Design the cover that shuts the lower part of a machine frame's end. The frame there is 330 mm wide, with a 40 mm post at each side and a 40 mm tie across the bottom. Measured up from the frame's lower edge, a second tie runs from 615 to 655 mm, and a clear sheet covers everything above 620 mm. M5 threads sit flush in the middle of each post, 20 mm from the frame's sides, at 18, 310 and 602 mm. The frame is welded, so threads may be about 1 mm out. Nothing moves near it; it keeps hands and dirt out indoors. Five a year.

Nobody needs to see through this end of the frame, so sheet steel does the job: DC01, 1.5 mm thick, laser-cut and powder coated. The frame backs all four edges, so the panel stays flat, with no folds.

It is 330 mm wide, to the frame's full width, and 619 mm high. That leaves a 1 mm seam under the clear sheet and lets the top edge lie on the upper tie, which begins at 615 mm.

Six holes match the threads. They are 7 mm for M5 screws, so each thread may be 1 mm out in any direction. Flanged heads cover the larger holes. The outer corners are rounded to 2 mm.

CAD program (CadQuery, mm):

```python
"""End panel, drawn lying flat: x runs across the frame, y up from the frame's lower edge.

SILL_Z, END_SEAM_Z and END_PANEL_ZS are heights above the floor, 100 mm more than from that edge.
"""

import cadquery as cq

TUBE = 40
HALF = TUBE / 2
WIDTH = 330
SILL_Z = 100
SHEET = 1.5
PANE_GAP = 1
PANEL_HOLE = 7
END_SEAM_Z = 720
END_PANEL_ZS = (118, 410, 702)
END_YS = (HALF, WIDTH - HALF)
CORNER_R = 2

height = END_SEAM_Z - PANE_GAP - SILL_Z
points = [(y, z - SILL_Z) for y in END_YS for z in END_PANEL_ZS]

sheet = (
    cq.Workplane("XY")
    .box(WIDTH, height, SHEET, centered=False)
    .edges("|Z")
    .fillet(CORNER_R)
)

holes = cq.Workplane("XY").pushPoints(points).circle(PANEL_HOLE / 2).extrude(SHEET)

result = sheet.cut(holes)
```
